- Job: carry the electronics of a 12 g toy quadcopter and join its four motors as the airframe.
- Datum: centre of the top face, X forward, Y left.
- Rotor axes: (±18, ±18). Each motor holder has a 7.3 mm spigot with crush ribs to 7.6, flanges up to 9.7 that close on a 1.0 mm thickness, and two barbed legs 2.6 wide, reaching 4.38 from the axis, square to the diagonal.
- Canopy hooks: four, one toward each rotor, 13.1 along the diagonal and 2.0 off it toward the craft's side. Each is 1.4 wide with a 0.65 barb, and springs 0.8 toward the centreline.
- Socket pins: 0.4 mm at (−11.95, ±0.625).
- Switch pegs: 0.8 at (±1.5, −7.53), underneath.
- Cell leads: 0.8 at (−12.5, ±4.3). Aerial: 0.7 at (13.7, 0).
- A 17 × 14 cell lies over the middle.
- Crash load, square to the board: 5 N at a rotor axis, or up to 35 N when it lands on one foot, 3 mm farther out.
- 200,000 a year.

The piece has to be circuit and structure at once, so it is 1.0 mm FR4, etched and then routed to outline.

A deck 18.8 mm wide takes the cell and the electronics. Four arms run out along the diagonals to 12 mm rings with 7.5 mm bores, in which the holders' ribs are 0.1 mm tight. Two keyways, 2.9 mm wide and reaching 4.55 mm from the axis, pass the barbs and stop the holder from turning.

Each arm is slotted for the canopy's hook. The slot starts 11.1 mm from the centre, so the hook has room to spring inward. The rails left beside it are 1.35 to 1.5 mm wide. Two such rails have a section modulus of 2 × 1.35 × 1.0² / 6 = 0.45 mm³. At 13.7 mm from the load they see 5 × 13.7 / 0.45 mm³ ≈ 150 MPa, against about 400 for FR4 along the weave of its glass. FR4 is much weaker at 45° to the weave, so the board is turned 45° on its panel, to lay the arms along the glass. At 35 N, 3 mm farther out, the rails break all the same: 35 × 16.7 / 0.45 mm³ ≈ 1,300 MPa, over three times what FR4 bears. A drop test has to show what a tumbling craft really brings.

So this board misses the need for a landing on one foot. Wider rails don't cure it: each would have to be 4.4 mm wide, and the canopy leaves the whole arm only 8.2 mm. A board of 2.0 mm would hold, with 1.8 mm³ and 325 MPa, but it can't be changed alone. The motor holders close on 1.0 mm, the canopy's hooks catch under 1.0 mm, and the charge socket's pins reach only 1.5 mm down.

The lead engineer has to settle this before the board is made. The change due is a 2.0 mm board, together with holders whose flanges close on 2.0 mm, hooks 1 mm longer and a socket with longer pins. It adds about 1.6 g, which takes the craft from 12 g to about 13.6 g, and its hover to about a fifth more power. Until those parts change too, the model stays at 1.0 mm.

Inside corners have radii of at least 0.5 mm for the router. Holes are 0.1 mm over their pins, pegs and wires.

The model, in FreeCAD:

```python
"""Frame board. Z = 0 is its underside; the datum, the top face, lies at Z = 1.0. The arms run along the weave of the glass."""

import math
import FreeCAD as App
import Part
from FreeCAD import Vector

FRAME = 48  # side of the square that the ring points fill
ROTOR_PITCH = 36  # between neighbouring rotors
ARM = ROTOR_PITCH / math.sqrt(2)
BOARD_T = 1.0  # the rails break when the craft lands on one foot; 2.0 would hold, but needs other holders, hooks and socket
RING_R = (FRAME - ROTOR_PITCH) / 2
RING_POINT = 7.8  # the clipped corner, from the rotor axis
RING_FLAT = 1.7  # how far the two flats of the point run on past the round, where they end in a small shoulder
RING_BORE = 7.5
KEYWAY_W, KEYWAY_R = 2.9, 4.55  # key the motor holder by its legs and pass their barbs
ARM_EDGE = [(7, 4.1), (16.5, 3.45), (22.5, 3.9)]  # along and across the arm
SLOT_EDGE = [(11.1, 2.3), (16.5, 1.95), (20.6, 2.25)]  # its inner end leaves the canopy's hooks room to spring free
SLOT_R, BLEND_R, ROUTER_R = 0.7, 2.5, 0.6
DECK_EDGE = [(15, 3.2), (11.9, 7.3), (6, 9.4), (-6, 9.4), (-11.5, 7), (-14.2, 5), (-14.6, 3.6), (-15.8, 3.2)]  # left half, nose to tail
SOCKET_X = -16.4
SOCKET_PITCH, SOCKET_PIN_X, SOCKET_HOLE = 1.25, 4.45, 0.5
SWITCH_Y = -7.2
SWITCH_PEG_X = 1.5
SWITCH_PEG_Y = 0.33
SWITCH_HOLE = 0.9
CELL_HOLE = 0.9
CELL_HOLES = {"plus": (-12.5, 4.3), "minus": (-12.5, -4.3)}
AERIAL_HOLE = 0.8
AERIAL = [(13.7, 0, -BOARD_T), (13.7, 0, 1), (13.3, 0.2, 4.7), (10.7, 0.6, 7.7), (6.5, 0.7, 9.5), (1, 0.4, 10.3), (-5, -0.5, 10.4), (-8.6, -1.2, 9.5)]  # a quarter wave

UP = Vector(0, 0, BOARD_T)


def arm_band(edge):
    side = [Vector(u, w, 0) for u, w in edge]
    other = [Vector(u, -w, 0) for u, w in edge[::-1]]
    wire = Part.Wire([
        Part.Arc(*side).toShape(),
        Part.LineSegment(side[-1], other[0]).toShape(),
        Part.Arc(*other).toShape(),
        Part.LineSegment(other[-1], side[0]).toShape(),
    ])
    return Part.Face(wire).extrude(UP)


def mirrored_plate(edge, x=0):
    """Plate between an edge and its mirror image across the X axis."""
    points = [Vector(x + u, w, 0) for u, w in edge]
    points += [Vector(x + u, -w, 0) for u, w in edge[::-1]]
    return Part.Face(Part.makePolygon(points + points[:1])).extrude(UP)


def upright_edges(shape):
    return [e for e in shape.Edges if e.BoundBox.ZLength > BOARD_T / 2]


def four_arms(shape):
    return [shape.rotated(Vector(0, 0, 0), Vector(0, 0, 1), 45 + 90 * i) for i in range(4)]


def hole(x, y, diameter):
    return Part.makeCylinder(diameter / 2, BOARD_T, Vector(x, y, 0))


# arm with its motor ring
tangent = RING_R / math.sqrt(2)
clip, back = 2 * tangent - RING_POINT, RING_FLAT / math.sqrt(2)
point = [(RING_POINT, clip), (tangent - back, tangent + back), (0, tangent)]
ring = Part.makeCylinder(RING_R, BOARD_T, Vector(ARM, 0, 0))
arm = arm_band(ARM_EDGE).multiFuse([ring, mirrored_plate(point, ARM)]).removeSplitter()
arm = arm.makeFillet(BLEND_R, [e for e in upright_edges(arm) if ARM - RING_R + 0.5 < e.CenterOfMass.x < ARM - 2])
arm = arm.makeFillet(ROUTER_R, [e for e in upright_edges(arm) if ARM < e.CenterOfMass.x < ARM + tangent - back - 0.05])

slot = arm_band(SLOT_EDGE)
slot = slot.makeFillet(SLOT_R, upright_edges(slot))

# motor bore with its keyway, which lies across the arm
keyway = Part.makeBox(2 * KEYWAY_R, KEYWAY_W, BOARD_T, Vector(-KEYWAY_R, ARM - KEYWAY_W / 2, 0))
keyway = keyway.makeFillet(0.5, upright_edges(keyway))
bore = hole(0, ARM, RING_BORE).fuse(keyway).removeSplitter()

board = mirrored_plate(DECK_EDGE).multiFuse(four_arms(arm)).removeSplitter()
board = board.makeFillet(ROUTER_R, [e for e in upright_edges(board) if math.hypot(e.CenterOfMass.x, e.CenterOfMass.y) < ARM - 8])

holes = [hole(SOCKET_X + SOCKET_PIN_X, side * SOCKET_PITCH / 2, SOCKET_HOLE) for side in (1, -1)]
holes += [hole(side * SWITCH_PEG_X, SWITCH_Y - SWITCH_PEG_Y, SWITCH_HOLE) for side in (1, -1)]
holes += [hole(x, y, CELL_HOLE) for x, y in CELL_HOLES.values()]
holes.append(hole(*AERIAL[0][:2], AERIAL_HOLE))

result = board.cut(four_arms(slot) + four_arms(bore) + holes).removeSplitter()
Part.show(result)
```
